Cable plugs inside a robot's hollow upper arm are reached through a hatch, and the hatch needs a closure. The opening is 64 x 84 mm with corner radii of 24 mm, left as cast in a 9 mm iron wall. There are no threads round it, and none will be added.

The closure must keep out dust, spatter and splashed water (IP54), and stay put while the arm swings and brakes. A fitter should get it out with a flat tool and put it back by hand. Some oil and grease will reach it. It should not stand out from the arm. One per robot, 60 a year.

With no threads to use, the closure has to hold by its own squeeze. A plain block of rubber does that and seals at the same time.

For an opening cast true to size it is 66 x 86 mm, 1 mm larger than the opening on every side, and its corner radii grow likewise from 24 to 25 mm. The squeeze is therefore even all round, and soft enough to follow the rough cast edge. At 8 mm thick it lies within the 9 mm wall and grips over nearly all its depth, so nothing stands out for a cable or a sleeve to catch.

Each stopper is cut to its own arm, 2 mm longer and 2 mm wider than the opening measures. A sand-cast opening like this can come out 1.5 mm too large, at 65.5 mm across, and there a 66 mm stopper would have only 0.25 mm of squeeze a side, too little to seal or hold on rough iron. One larger size for all arms would not do either: at 67.5 mm it would be 2.5 mm a side too large for an opening cast 1.5 mm too small, where it would bow and be hard to push in by hand. So the opening's width and length are measured once the arm is painted, and entered in the program, which gives the outline to cut. They are kept with the robot's papers, for a spare.

NBR is chosen because it bears oil and grease. The shape is flat with straight edges, so it is cut from sheet by water jet, which leaves the sealing edge clean where a laser would char it, and needs no mould. Its weight is a few tens of grams, so the arm's braking hardly pulls at it.

The part in build123d (millimetres):

```python
"""Hatch stopper."""

from math import acos, atan2, cos, dist, pi, radians, sin, tan
from build123d import *

LEAD_IN = 0.8
TAPER = 0.05  # a side, of a 1:10 taper
PITCH = {3: 0.5, 4: 0.7, 5: 0.8, 6: 1, 8: 1.25, 10: 1.5, 12: 1.75, 16: 2, 18: 1.5, 20: 2.5, 24: 3, 25: 1.5}
CUT = Mode.SUBTRACT


def Z(z):
    return Pos(0, 0, z)


def polygon(at, points):
    return at * Face(Wire.make_polygon([(x, y, 0) for x, y in points]))


def outline(at, circles, grow=0.0):
    """Arcs and their tangents, anticlockwise round circles (x, y, r); a negative radius is a hollow corner."""
    circles = [(x, y, r + grow) for x, y, r in circles]
    if len(circles) == 1:
        x, y, r = circles[0]
        return at * Pos(x, y) * Face(Wire.make_circle(r))
    pairs = list(zip(circles, circles[1:] + circles[:1]))
    normals = [atan2(b[1] - a[1], b[0] - a[0]) - acos((a[2] - b[2]) / dist(a[:2], b[:2])) for a, b in pairs]
    edges = []
    for k, (a, b) in enumerate(pairs):
        start, end = normals[k - 1], normals[k]
        swept = (end - start) % (2 * pi) if a[2] > 0 else -((start - end) % (2 * pi))
        points = [(c[0] + c[2] * cos(t), c[1] + c[2] * sin(t), 0) for c, t in ((a, start), (a, start + swept / 2), (a, end), (b, end))]
        edges += [Edge.make_three_point_arc(*points[:3]), Edge.make_line(*points[2:])]
    return at * Face(Wire(edges))


def machine(cuts):
    """Takes the listed features out of the part."""
    tools = []
    for cut in cuts:
        if isinstance(cut.size, list):
            floor = cut.at * Z(-cut.side * cut.depth)
            tools.append([Solid.extrude(outline(floor, cut.size), Plane(floor).z_dir * cut.side * (cut.depth + cut.over))])
            continue
        r = cut.size / 2
        line = [(r, cut.over), (r, -cut.depth)]
        if cut.kind == "seat":
            line[:1] = [(r + LEAD_IN, 0), (r, -LEAD_IN)]
        if cut.sink:
            line[:1] = [(cut.sink / 2, 0), (r, r - cut.sink / 2)]
        if cut.kind == "taper":
            line[1] = (r - TAPER * cut.depth, -cut.depth)
        if cut.kind in ("tap", "ream"):
            core = r - (PITCH[cut.size] / 2 if cut.kind == "tap" else 0.03)
            line += [(core, -cut.depth)] * (cut.kind == "tap") + [(core, -cut.drilled), (0, -cut.drilled - core * tan(radians(20)))]
        else:
            line.append((0, -cut.depth - cut.pointed * r * tan(radians(31))))
        section = [(0, line[0][1]), *line]
        tool = Solid.revolve(polygon(Location(Plane.XZ), section), 360, Axis.Z)
        tools.append([spot * tool for spot in cut.spots])
    for pattern in tools:
        add(pattern, mode=CUT, clean=pattern is tools[-1])


OPENING = (64, 84)  # width and length: enter what this arm's opening measures; these are for one cast true to size
CORNER = 24 + (OPENING[0] - 64) / 2  # the opening's corner radius, which grows with it
STOPPER_T, STOPPER_GRIP = 8, 1  # thickness, and how much larger than the opening it is on every side


def make_plate(length, width, t, r, cuts=()):
    with BuildPart() as plate:
        with BuildSketch():
            RectangleRounded(length, width, r)
        extrude(amount=t)
        machine(cuts)
    return plate.part


result = make_plate(*(side + 2 * STOPPER_GRIP for side in OPENING), STOPPER_T, CORNER + STOPPER_GRIP)
```
